Where the front and rear covers of a mobile robot meet, above each drive wheel, they need something to be screwed to. The same piece carries the cables past the wheel.

Datum: x from the wheel axle, y outward from the robot's middle, z from the floor plate's top.
- Cover screws M5 at x = ±128, y = 276; the covers' underside there is at z = 146.
- The floor plate has M5 threads for the piece at x = ±128, y = 305.
- A drive reducer of 110 mm diameter passes through, its axis at x = 0, z = 55. It moves up and down by 8.4 mm.
- The rocker arm's outer face is at y = 276, the wheel's inner face at y = 293. The wheel has a radius of 80 mm.
- Two lanes of cable up to 10 mm thick, at y = 243 and 265, tied along x.
- No payload; indoors.
- Removable for access to the drive; 1,000 a year.

There are only 17 mm between arm and wheel, and the reducer fills the middle of that gap. So the piece becomes a portal: one 5 mm sheet, 276 mm long, standing with its outer face 2.5 mm from the wheel.

A window 226 mm wide and open at the bottom lets the reducer through. Its top edge is at 122 mm; the reducer rises to 118.4. What remains is two legs of 25 mm and a 24 mm band over the window.

The feet turn outward, beyond the ends of the wheel, where a key reaches their screws. The lip reaches 60.5 mm inward from the outer face, under the covers, and has M5 threads in its full 5 mm. Pairs of slots in the lip take cable ties at three places in each lane, so the lanes need no separate clips. S235, laser cut and folded twice, is enough without payload; it is zinc plated. The M5 holes end only 2 mm from the lip's bend, which would pull them oval, so they are drilled and tapped after folding.

The part in OpenSCAD (millimetres):

```openscad
// Side frame. Here x points outward from the sheet's middle, which is at y = 288 in the brief; y runs along the robot from the wheel axle, and z starts at the floor plate's top.

$fn = 96;

WALL = 3;
WELL_Y = 228;
MID_SCREW = [128, 276, 174];
FLOOR_Z = 20;
FLOOR_T = 5;
BED = FLOOR_Z + FLOOR_T;
SIDE_FRAME_X = 138;
SIDE_FRAME_Y = 288;
SIDE_FRAME_T = 5;
SIDE_FOOT_Y = 305;
LIP_TIES = [-95, 0, 95];
LIP_LANES = [243, 265];
SIDES = [-1, 1];

LIP_Z = MID_SCREW[2] - WALL;
TOP = LIP_Z - BED;
FOOT_END = 27;
LIP_END = WELL_Y + 2 - SIDE_FRAME_Y;
BEND_R = SIDE_FRAME_T;  // inside radius

function arc(centre, r, a0, a1, steps = $fn / 4) =
    [for (i = [0 : steps])
        let (a = a0 + (a1 - a0) * i / steps)
        centre + r * [cos(a), sin(a)]];

module oblong(u0, u1, v0, v1, r) {
    offset(r = r) offset(delta = -r)
        translate([u0, v0]) square([u1 - u0, v1 - v0]);
}

// A slot along y, with its overall length.
module slot(length, width) {
    hull()
        for (s = SIDES)
            translate([0, s * (length - width) / 2]) circle(d = width);
}

// A strip of sheet, bent at right angles.
module fold(width) {
    t = SIDE_FRAME_T;
    outer_r = BEND_R + t;
    foot_bend = [t / 2 + BEND_R, outer_r];
    lip_bend = [-t / 2 - BEND_R, TOP - outer_r];

    rotate([90, 0, 0])
        linear_extrude(width, center = true)
            polygon(concat(
                [[FOOT_END, 0]],
                arc(foot_bend, outer_r, 270, 180),
                arc(lip_bend, BEND_R, 0, 90),
                [[LIP_END, TOP - t], [LIP_END, TOP]],
                arc(lip_bend, outer_r, 90, 0),
                arc(foot_bend, BEND_R, 180, 270),
                [[FOOT_END, t]]
            ));
}

module bores(d, x, start, end) {
    for (s = SIDES)
        translate([x, s * MID_SCREW[0], start])
            cylinder(d = d, h = end - start);
}

difference() {
    fold(2 * SIDE_FRAME_X);

    translate([-5, 0, 0])
        rotate([90, 0, 90])
            linear_extrude(45)
                oblong(-113, 113, -20, 122, 12);

    bores(5.5, SIDE_FOOT_Y - SIDE_FRAME_Y, -1, 10);
    bores(5, MID_SCREW[1] - SIDE_FRAME_Y, 100, 200);

    for (lane = LIP_LANES, y = LIP_TIES, s = SIDES)
        translate([lane - SIDE_FRAME_Y + s * 5, y, 100])
            linear_extrude(100)
                slot(9, 4);
}
```
